- Guards one 3 mm sensor lead across a steel floor deck that people step on.
- Datum: the centreline of a feeder duct, 26 mm wide and 15 mm high, which butts square against this part's side. The lead comes out of it 6 mm above the deck.
- The sensor's near face is 316 mm along from that centreline. The lead enters it 6 mm above the deck.
- The deck carries two such runs, mirrored left and right, both with the feeder on the same side of the deck. One piece should serve both.
- Acrylic foam tape under the part holds it on the deck.
- Dust, splashes and shoes; no other load.
- 600 pieces a year.

A lead on a deck needs a low cover with no sharp top edge to catch a shoe. Stock PVC floor duct does this: 26 x 15 mm, 1.5 mm walls, top corners bevelled 4.5 mm. At this number it only needs sawing and drilling.

The length is 326 mm. It starts 13 mm behind the feeder's centreline, so the feeder's full width meets a wall, and ends 3 mm short of the sensor.

The lead enters through a 7 mm hole, 13 mm from the end and 6 mm up. I drill the same hole at the other end, in the same wall. The piece then fits left and right, and the spare hole stays open in the side near the sensor.

The part in build123d (millimetres):

```python
"""Long duct, along x from the middle of its length, with the deck at z = 0.

The feeder meets the +y side; its centreline is at x = 150 on one run and x = -150 on the other.
"""

import math
from build123d import *

DUCT_WIDE, DUCT_HIGH, DUCT_WALL, DUCT_HOLE = 26, 15, 1.5, 7
DUCT_LONG = 326
DOWN = (Align.CENTER, Align.CENTER, Align.MAX)


def frame(origin, z=(0, 0, 1), x=(1, 0, 0)):
    return Plane(origin, x_dir=x, z_dir=z).location


def broken(points):
    """An outline whose corners with a third number are chamfered by that much."""
    out = []
    for before, here, after in zip(points[-1:] + points, points, points[1:] + points[:1]):
        if len(here) == 2:
            out.append(here)
            continue
        for other in (before, after):
            far = math.dist(here[:2], other[:2])
            out.append(tuple(h + (o - h) * here[2] / far for h, o in zip(here[:2], other[:2])))
    return out


def outline(points, plane=Plane.XY):
    points = broken(list(points))
    area = sum(a[0] * b[1] - a[1] * b[0] for a, b in zip(points, points[1:] + points[:1]))
    with BuildSketch(plane) as sketch:
        Polygon(*(points if area > 0 else points[::-1]), align=None)
    return sketch.sketch


def bore(places, d, deep):
    with Locations(*places):
        Cylinder(d / 2, deep, align=DOWN, mode=Mode.SUBTRACT)


def duct_section(less=0):
    half, top = DUCT_WIDE / 2 - less, DUCT_HIGH - less
    return broken([(-half, less), (half, less), (half, top, 4.5 - less / 2), (-half, top, 4.5 - less / 2)])


long = DUCT_LONG
windows = [s * (DUCT_LONG - DUCT_WIDE) / 2 for s in (1, -1)]

with BuildPart() as part:
    extrude(outline(duct_section(), Plane.YZ), long / 2, both=True)
    extrude(outline(duct_section(DUCT_WALL), Plane.YZ), long / 2, both=True, mode=Mode.SUBTRACT)
    for x in windows:
        bore([frame((x, DUCT_WIDE / 2, 6), z=(0, 1, 0))], DUCT_HOLE, 2)

result = part.part
```
